This part joins the arm of a pillar jib to the roller carriage that props the arm against its column. Its top meets the underside of a 120 mm square tube and of the 15 mm packers that lie along both sides of it, flush below, and its lower end stands on a foot plate 505 mm below; two steel side plates 150 mm apart lie against its flanks and offer solid metal from 205 to 320 mm from the column's axis, and a swing stop is fixed to its front face, 205 mm from that axis and 145 mm below the arm. The rollers push outward 60 mm below its lower end, with 18 kN at rated load and 45 kN if the load snags, and partly sideways when the jib is folded; 150 a year, for indoor use.

A force at the foot that can lean to either side calls for a closed section, so the post is a length of rectangular hollow section in S355. It is 150 mm wide to fill the gap between the side plates, and 100 mm deep, which leaves 15 mm of their land behind it for a weld.

The wall is 6 mm. In a snag the bending at the top is 45 kN × 565 mm = 25 kN m; on a section modulus of about 89 cm³ that gives some 290 MPa even if the side plates took nothing. At rated load it is about 115 MPa.

The flat front face takes the swing stop directly. Sawing to 505 mm, square at both ends, is the only work. Everything else is welded on, so the post needs no holes.

The part in build123d (millimetres):

```python
"""Post. The origin is the middle of its lower end, with x away from the column and z up; INNER_Z (the arm's middle) and POST_Z (the lower end) are heights from the floor."""

from build123d import *

ARM = 120
INNER_Z = 2975
INNER_BOTTOM = INNER_Z - ARM / 2
POST_D = 100
POST_W = 150
POST_WALL = 6
POST_Z = 2410


def box_tube(w, h, wall, plane):
    """EN 10219 hollow section: its outer corners have twice the wall as radius."""
    with BuildSketch(plane) as sketch:
        RectangleRounded(w, h, 2 * wall)
        RectangleRounded(w - 2 * wall, h - 2 * wall, wall, mode=Mode.SUBTRACT)
    return sketch.sketch


with BuildPart() as p:
    extrude(box_tube(POST_D, POST_W, POST_WALL, Plane.XY), INNER_BOTTOM - POST_Z)

result = p.part
```
